Design the body-side half of a toy robot's right shin and foot, which closes on an outer half at a flat seam. Positions are millimetres behind and above the wheel axis: a gearbox reaching 9.8 from the seam sits on a 10 mm boss at (0, 0), with the axle's head out to 14.4, and on a 5 mm boss at (-13.2, 22); a thigh 12.5 deep is held by a 6 mm pin at (-31, 78); a 21 mm toe roller on a 3 mm pin turns at (-68, -28.5); an equal heel roller at (41, -28.5) slides 2 down and 0.6 up under a 12 mm long spring; and a strut, leaning 20 degrees forward, stands at (51.5, 11). Screws pass at (-36.5, 54), (-56, -18) and (50, -7), and covers peg on at (-21, 49), (-8, 11), (40.5, -7) and (59.5, -7). A 14 mm wide band over the toe snaps in at (-56.2, -29.5). The wheel loads the axle boss with about 20 N; 50,000 a year, used indoors.

One ABS moulding, parted at the seam, carries all these neighbours, because every seat can be drawn straight out toward the seam. The skin is 1.6 mm thick, and bosses and ribs stand on it only where something bears.

The gearbox rests in a 10.1 mm bore at the axle and a 5.3 mm bore at the second boss. The two are 26 mm apart, so they also stop the gearbox from turning. The axle's bore is blind and hides its head: 20 N on a 10 mm boss some 2.5 mm deep is under 1 MPa.

At the heel, ribs guide the sliding carrier, stop it both ways and seat the spring. At the knee, a boss runs from the skin to 0.15 mm from the thigh, which keeps the joint from wobbling.

Screw tubes reach 4, 9 and 16 mm past the seam to the outer half's bosses, so equal short screws serve all three. Covers press into eight-sided holes. A 14.2 x 2.2 mm slot takes the toe band's barb. A 7 x 3.6 mm window catches the strut's lug.

The part in build123d (millimetres):

```python
"""Right inner shin. x runs back and y up from a point 11 mm behind and 39 mm below the wheel axis; z runs from the seam toward the body."""

import functools
import math
from build123d import *

WALL = 1.6
DRAFT = 1.5
PLAY = 0.15
PEG = 3.3
PEG_DEPTH = 4.2
COLLAR = 6.4
PILOT, CLEAR, BOSS, WELL, FLOOR = 2.1, 2.9, 5.2, 5.6, 1.6  # for 2.6 mm tapping screws
AXLE = (-11, 39)
KNEE = (-42, 117)
HEEL = (39, 32)
SHIN_SCREWS = {(-47.5, 93): 4, (-67, 21): 9, HEEL: 16}
SHIN_PAD_PEGS, SHIN_TRIM_PEGS = [(-33, 84), (-14, 70)], [(-32, 88), (-19, 50)]
HEEL_PEGS = [(HEEL[0] + x, HEEL[1]) for x in (-9.5, 9.5)]
ROLLER_R, ROLLER_W, ROLLER_PIN = 10.5, 5, 3
ROLLERS = {"toe": (-79, ROLLER_R), "heel": (30, ROLLER_R)}
CHEEK_HALF = 4.5
CHEEK_Z = (2.8, 4.6)
CARRIER_HEAD = (11.2, 15)
HEEL_TRAVEL = (-2, 0.6)
HEEL_SPRING = {"wire": 0.4, "outer": 6, "active_coils": 6.5, "free_length": 20.2, "fitted_length": 12}
BAND_Y, BAND_W, BARB_Z = -60.2, 14, 9.5
STRUT_GAP = (19, 46)
STRUT_LUGS = (11.5, 54)
KNEE_PIN = 6
WORM_MODULE = 0.6
WORM_R = 3
WORM_TEETH = 24
MOTOR_Y = -14
WORM_Z = 61
CASE_HALF = 9.8
BEARING_D = 10
WORM_WHEEL = (MOTOR_Y - WORM_R - WORM_MODULE * WORM_TEETH / 2, WORM_Z)
CASE = ([(-33, 23.5, 6), (3.2, 23.5, 12), (3, 61, 3), (-2, 67, 2), (-2, 110.5, 3), (-26, 110.5, 3), (-26, 73, 1.5), (-34, 69, 4), (-39.5, 46, 8)], (CASE_HALF, 0.15, 0.8))
TOE = ([(-98, 4.6, 3), (-99, 24, 9), (-75, 35.5, 2), (-51, 36.6, 1), (-51, 4.6, 1), (-74, 4.6, 0)],
       ((13, 10, 15.5, 15.5, 21.5, 21.5), None, 1.5),
       (lambda x, y: 24.6 - 0.21 * y, [(-89, 6), (-87, 19), (-74, 34.1), (-52, 35.2), (-52, 6), (-74, 6)], 0.6))
FOOT = ([(-60, 4, 1), (-60, 40.5, 1.5), (38, 41.5, 2), (38, 28, 3), (29, 22, 2), (29, 7.5, 2), (-52, 4, 0)],
        (lambda x, y: 26.2 - 0.17 * y - 0.012 * x, None, 1.2))
SHIN_EDGE = [(-45, 32, 1), (-53, 62, 14), (-56, 86, 12), (-53.5, 103, 2), (-27, 103, 4), (3, 76, 14), (15, 52, 6), (15, 32, 1)]
SHIN_FACET = [(-43.5, 33), (-50, 62), (-52.5, 86), (-51, 102), (-27.3, 102.2), (2.2, 75.5), (10, 51.5), (10, 33)]
SHIN = {"inner": (SHIN_EDGE, (6.5, None, 0.8), (11, SHIN_FACET, 1),
                  (19, [(-22.5, 35), (-36.5, 60), (-41, 86), (-39, 99.5), (-28.5, 99.5), (-1, 73), (-2, 52), (-12.5, 35)], 1)),
        "outer": (SHIN_EDGE, (6.5, None, 0.8), (11, SHIN_FACET, 1),
                  (15, [(-35, 35), (-44, 62), (-48, 86), (-47, 101.4), (-27.8, 101.4), (1.4, 75), (4, 51), (1.5, 35)], 1))}
KNEE_RIDGE = ([(-57, 38.5, 0), (-48.4, 42.5, 6), (-54.5, 62, 14), (-57.5, 86, 12), (-55.2, 101, 3), (-60, 118, 10), (-54, 135, 9), (-37, 141.5, 5), (-31, 130, 3), (-31, 98, 2), (-41, 34, 0), (-57, 34, 0)],
              (6, None, 1.2))
KNEE_R, KNEE_HALF, HEEL_R, HEEL_HALF = 14, 17.5, 20.5, 26
THIGH = ([(2, 170, 3), (-25, 160, 14), (-39, 140, 6), (-40, 127, 3), (-51, 123, 5), (-49, 108.5, 5), (-30, 111, 6), (6, 115, 14), (25, 131, 8), (18, 154, 8)],
         (9, None, 1), (12.5, 2.2, 0.8))
STRUT_FOOT, STRUT_LEAN, STRUT_TUBE = (40.5, 50), 20, 6


def lean(depth, degrees=DRAFT):
    return abs(depth) * math.tan(math.radians(degrees))


def inset(outline, by):
    """The outline with each side moved inward, and its roundings to match."""
    p = [Vector(q[0], q[1]) for q in outline]
    turn = math.copysign(1, sum(a.cross(b).Z for a, b in zip(p, p[1:] + p[:1])))
    out = []
    for i, q in enumerate(outline):
        a, b = (Vector(0, 0, turn).cross(v).normalized() for v in (p[i] - p[i - 1], p[(i + 1) % len(p)] - p[i]))
        moved = p[i] + (a + b) * (by / (1 + a.dot(b)))
        out.append((moved.X, moved.Y, *(r and max(r - by * a.cross(b).Z * turn / (1 + a.dot(b)), 0.3) for r in q[2:])))
    return out


def share(rounding, side):
    """The part of a side that a corner's rounding takes: half at most, and no sliver is left."""
    return rounding / side if rounding < 0.45 * side else 0.5


def shares(outline):
    return [tuple(share(q[2], math.dist(q[:2], o[:2])) if len(q) > 2 else 0 for o in (outline[i - 1], outline[(i + 1) % len(outline)])) for i, q in enumerate(outline)]


def spans(points, cuts, closed=True):
    """Control points of the lines and corner curves along a polygon."""
    out = []
    for i, (p, (before, after)) in enumerate(zip(points, cuts)):
        k = (i + 1) % len(points)
        start = p + (points[k] - p) * after
        if before and after:
            out.append([p + (points[i - 1] - p) * before, p, start])
        if (closed or k) and after + cuts[k][0] < 0.999:
            out.append([start, points[k] + (p - points[k]) * cuts[k][0]])
    return out


def patched(rings, cuts, rounds):
    """A solid through rings of points, with rounded corners along and between the rings."""
    faces, columns = [], list(zip(*(spans(ring, cuts) for ring in rings)))
    for column in columns:
        rails = [spans(list(rail), rounds, closed=False) for rail in zip(*column)]
        for net in zip(*rails):
            corners = [net[0][0], net[0][-1], net[-1][-1], net[-1][0]]
            flat = len(net) == len(net[0]) == 2 and abs((corners[1] - corners[0]).cross(corners[2] - corners[0]).normalized().dot(corners[3] - corners[0])) < 1e-9
            faces.append(Face(Wire.make_polygon(corners)) if flat else Face.make_bezier_surface([list(rail) for rail in net]))
    for end in (0, -1):
        faces.append(Face(Wire([Edge.make_bezier(*c[end]) if len(c[end]) > 2 else Edge.make_line(*c[end]) for c in columns])))
    return Solid(Shell(faces))


def pillow(form, wall=0.0):
    """A sculpted half on z = 0; with wall, the room that far inside it, which reaches 1 below the seam."""
    outline, rings, radii = form[0], [[Vector(x, y) for x, y, _ in form[0]]], []
    for height, shape, radius in form[1:]:
        below = [(p.X, p.Y) for p in rings[-1]]
        heights = lambda flat: [height(*q[:2]) for q in flat] if callable(height) else height if isinstance(height, tuple) else [height] * len(flat)
        if shape is None:
            shape = [inset(below, lean(h - p.Z))[i] for i, (h, p) in enumerate(zip(heights(below), rings[-1]))]
        elif not isinstance(shape, list):
            shape = inset(below, shape)
        rings.append([Vector(q[0], q[1], h) for q, h in zip(shape, heights(shape))])
        radii.append(radius)
    top = height if callable(height) else lambda x, y: height
    if wall:
        n = len(outline)
        turn = math.copysign(1, sum(a.cross(b).Z for a, b in zip(rings[0], rings[0][1:] + rings[0][:1])))
        facets = [[(b[(i + 1) % n] - a[i]).cross(b[i] - a[(i + 1) % n]).normalized() * turn for i in range(n)] for a, b in zip(rings, rings[1:])]
        facets.append([Vector(top(0, 0) - top(1, 0), top(0, 0) - top(0, 1), 1).normalized()] * n)
        moved = []
        for k, ring in enumerate(rings):
            moved.append([])
            for i, p in enumerate(ring):
                normals = [f[j] for f in facets[max(k - 1, 0):k + 1] for j in (i - 1, i)]
                a, b, c = (sum((m * m.dot(e) for m in normals), e * 0.04) for e in (Vector(1, 0, 0), Vector(0, 1, 0), Vector(0, 0, 1)))
                pull = sum(normals, Vector()) * (-1.01 * wall / a.dot(b.cross(c)))
                moved[-1].append(p + Vector(pull.dot(b.cross(c)), pull.dot(c.cross(a)), pull.dot(a.cross(b))))
        rings = moved
        rings[0] = [Vector(x, y, -1) for x, y, _ in inset(outline, wall - lean(1))]
        rings[1] = [Vector(*inset(outline, wall + lean(p.Z))[i][:2], p.Z) if form[1][1] is None else p for i, p in enumerate(rings[1])]
    crown = lambda x, y: Vector(x, y, top(x, y) - wall)
    rings[-1] = [crown(p.X, p.Y) for p in rings[-1]]
    middle = sum(rings[-1], Vector()) / len(outline)
    reach = min(radii[-1] / (sum((p - middle).length for p in rings[-1]) / len(outline)), 0.6)
    rings.append([p + (middle - p) * reach for p in rings[-1]] if len(outline) < 5 or len(form) > 3 else [crown(x, y) for x, y in inset([(p.X, p.Y) for p in rings[-1]], min(radii[-1], 1))])
    gaps = [sum((p - q).length for p, q in zip(a, b)) / len(a) for a, b in zip(rings, rings[1:])]
    rounds = [(0, 0), *((share(r, a), share(r, b)) for r, a, b in zip(radii, gaps, gaps[1:])), (0, 0)]
    rounds[-2] = (rounds[-2][0], 1)
    return patched(rings, shares(outline), rounds)


def slab(outline, z0, z1, draft=DRAFT):
    """The outline on z0, drawn to z1 and narrowing on the way."""
    rings = [[Vector(q[0], q[1], z) for q in shape] for z, shape in ((z0, outline), (z1, inset(outline, math.copysign(lean(z1 - z0, abs(draft)), draft))))]
    return patched(rings, shares(outline), [(0, 0), (0, 0)])


def oblong(x, y, width, height, rounding=0.0):
    return [(x + i * width / 2, y + j * height / 2, rounding) for i, j in ((-1, -1), (1, -1), (1, 1), (-1, 1))]


def post(at, d, z0, z1, draft=1.0):
    """A round post or hole of diameter d on z0, narrowing toward z1."""
    base, height = Plane((*at, z0), x_dir=(0.6, 0.8, 0), z_dir=(0, 0, z1 - z0)), abs(z1 - z0)
    return Solid.make_cone(d / 2, d / 2 - height * math.tan(math.radians(draft)), height, base) if draft else Solid.make_cylinder(d / 2, height, base)


def turned(profile, at=Plane.XY):
    """A profile of (radius, height, rounding) turned about the plane's normal."""
    points = [at.from_local_coords((0, -q[0], q[1])) for q in profile]
    edges = [Edge.make_bezier(*s) if len(s) > 2 else Edge.make_line(*s) for s in spans(points, shares(profile))]
    return Solid.revolve(Face(Wire(edges)), 360, Axis(at.origin, at.z_dir))


def drum(at, radius, height, edge, wall=0.0):
    """A drafted barrel on z = 0 with a bevelled end, or the room inside it."""
    r, h, e = radius - wall, height - wall, edge - 0.5 * wall
    return turned([(0, -bool(wall)), (r, -bool(wall)), (r - lean(h), h - e, 0.5), (r - lean(h) - e, h, 0.5), (0, h)], Plane.XY.move(Pos(*at)))


def union(first, *others):
    return first.fuse(*others) if others else first


def along_x(y=0.0, z=0.0):
    return Plane((0, y, z), x_dir=(0, 1, 0), z_dir=(1, 0, 0))


def rod(radius, start, end, at):
    return turned([(0, start), (radius, start), (radius, end), (0, end)], at)


def half_rod(radius, start, end, y=0.0, z=0.0):
    """The part above z of a round bar along x that lies on the seam, with drafted ends."""
    return rod(radius, start - 1, end + 1, along_x(y)) & slab(oblong((start + end) / 2, y, end - start, 2 * radius + 4), z, radius + 1, 1)


def polygon(at, across_flats, sides=6):
    r = across_flats / 2 / math.cos(math.pi / sides)
    return [(at[0] + r * math.sin(2 * math.pi * k / sides), at[1] - r * math.cos(2 * math.pi * k / sides), 0) for k in range(sides)]


def skin(form, at):
    """The height of a form's skin over that place."""
    return max(p.Z for p, _ in form.find_intersection_points(Axis((*at, -5), (0, 0, 1))))


def cut(*shapes):
    add(shapes, mode=Mode.SUBTRACT, clean=False)


def join(*shapes):
    add(shapes, clean=False)


def hollow(room, *standing):
    """Takes the room out of the piece, and leaves the bosses and ribs that stand in it."""
    cut(room.cut(*standing))


def bosses(screws):
    return [post(at, BOSS, z, 45, -0.7) for at, z in screws.items()]


def pilots(screws, form):
    return [post(at, PILOT, z - 0.5, max(z + 7.4, skin(form, at) - 3), 0.5) for at, z in screws.items()]


def tubes(screws):
    return [post(at, WELL + 2.4, -z - 1, 45, -0.6) for at, z in screws.items()]


def screw_wells(screws):
    """Runs the tubes on past the seam to their bosses, and opens them for screw and driver."""
    join(*(post(at, WELL + 2.4, -z - 1, 0, -0.6) for at, z in screws.items()))
    cut(*(post(at, WELL, FLOOR - z, 50, -0.6) for at, z in screws.items()), *(post(at, BOSS + 2 * PLAY, -z, -z - 1.5, -8) for at, z in screws.items()))
    cut(*(post(at, CLEAR, -z - 0.5, FLOOR + 0.5 - z, 0) for at, z in screws.items()))


def collars(places, form):
    return [post(at, COLLAR, skin(form, at) - PEG_DEPTH, 45, -1) for at in places]


def peg_holes(places, form):
    return [slab(polygon(at, PEG, 8), skin(form, at) - PEG_DEPTH - 2, 45, 0) for at in places]


STRUT_PLACE = Pos(*STRUT_FOOT) * Rot(0, 0, 90 + STRUT_LEAN)


@functools.cache
def shin_form(side, wall=0.0):
    socket = STRUT_PLACE * half_rod(STRUT_TUBE - wall, -2, STRUT_GAP[0] + bool(wall), z=-bool(wall))
    return union(pillow(FOOT, wall), pillow(TOE, wall), pillow(SHIN[side], wall), pillow(KNEE_RIDGE, wall),
                 drum(KNEE, KNEE_R, KNEE_HALF, 3, wall), drum(HEEL, HEEL_R, HEEL_HALF, 2, wall), socket, *([] if wall else [drum(KNEE, KNEE_R + 1.3, 8.4, 2)]))


def strut_window(along):
    return STRUT_PLACE * slab(oblong(along, 0, 7, 3.6), 2, 8, 0)


HEEL_PLACE = Pos(*ROLLERS["heel"])
HEEL_SEAT = CARRIER_HEAD[1] + HEEL_SPRING["fitted_length"]


def shin_openings(grow=0.0):
    """Where thigh, gearbox, rollers and the heel's carrier pass through the shin's wall."""
    heel = [post((0, 0), 2 * (ROLLER_R + 1.2 + grow), -1, CHEEK_Z[0] + grow), slab(oblong(0, 0, 2 * (CHEEK_HALF + PLAY + 0.05 + grow), 2 * CARRIER_HEAD[0]), -1, CHEEK_Z[1] + PLAY + grow, 0.6),
            slab(oblong(0, sum(HEEL_TRAVEL) / 2, ROLLER_PIN + 1.2 + 2 * grow, 8 + 2 * grow, 1.5), -1, ROLLER_W / 2 + 4.4 + grow, 1)]
    return [pillow(THIGH, -PLAY - grow), slab(inset(CASE[0], -0.3 - grow), -1, CASE_HALF + PLAY + grow, 1),
            post(ROLLERS["toe"], 2 * (ROLLER_R + 0.7 + grow), -1, ROLLER_W / 2 + 0.3 + grow), *(HEEL_PLACE * room for room in heel)]


def heel_ribs():
    """They guide the carrier, stop its head both ways, and seat its spring."""
    down, up, gap = CARRIER_HEAD[0] + HEEL_TRAVEL[0], CARRIER_HEAD[1] + HEEL_TRAVEL[1], CHEEK_HALF + PLAY + 0.05
    ribs = [*(slab(oblong(s * (gap + 0.7), down - 0.05 - long / 2, 1.4, long), 0, 30, -0.6) for s, long in ((1, 12), (-1, 5))), slab(oblong(0, 10, 1.4, 13), CHEEK_Z[1] + PLAY, 30, -0.6),
            slab(oblong(0, up + 0.7, 8.6, 1.3), 0, 30, -0.6), slab(oblong(0, HEEL_SEAT + 0.1, 8.6, 2.4), 0, 30, -0.6)]
    room = rod(HEEL_SPRING["outer"] / 2 + 0.3, CARRIER_HEAD[1], HEEL_SEAT, Plane.ZX)
    return [HEEL_PLACE * (rib - room) for rib in ribs]


def axle_opening(grow=0.0):
    return post(AXLE, BEARING_D + 0.1 + grow, CASE_HALF - 1, 30, -0.6)


@functools.cache
def shin(side):
    form, toe, places = shin_form(side), ROLLERS["toe"], SHIN_PAD_PEGS if side == "outer" else SHIN_TRIM_PEGS + HEEL_PEGS
    seats = [post(AXLE, BEARING_D + 3.2, CASE_HALF + PLAY, 30, -1), post(WORM_WHEEL, 8, CASE_HALF + PLAY, 30, -1),
             post(KNEE, KNEE_PIN + 3, THIGH[-1][0] + PLAY, 30, -1), post(toe, ROLLER_PIN + 3, ROLLER_W / 2 + 0.3, 30, -1),
             slab(oblong(toe[0], toe[1] - 4.4, 3, 5.6), ROLLER_W / 2 + 0.6, 30, -1), *heel_ribs()]
    with BuildPart() as piece:
        join(form)
        hollow(shin_form(side, WALL), *seats, *collars(places, form), *(bosses if side == "outer" else tubes)(SHIN_SCREWS))
        cut(*shin_openings())
        cut(*peg_holes(places, form), strut_window(STRUT_LUGS[0]), post(KNEE, KNEE_PIN, 10, 30, 0), post(toe, ROLLER_PIN + 0.3, 2, skin(form, toe) - 2.4, 0.5),
            post(WORM_WHEEL, 5.3, CASE_HALF, SHIN[side][-1][0] - WALL - 0.2, 1), slab(oblong(BAND_Y - BAND_W / 2, BARB_Z, BAND_W + 0.2, 2.2), 20, 26, 0))
        if side == "outer":
            cut(*pilots(SHIN_SCREWS, form), axle_opening())
        else:
            screw_wells(SHIN_SCREWS)
            cut(post(AXLE, BEARING_D + 0.1, CASE_HALF, 16, 0.6))
    return piece.part


result = shin('inner')
```
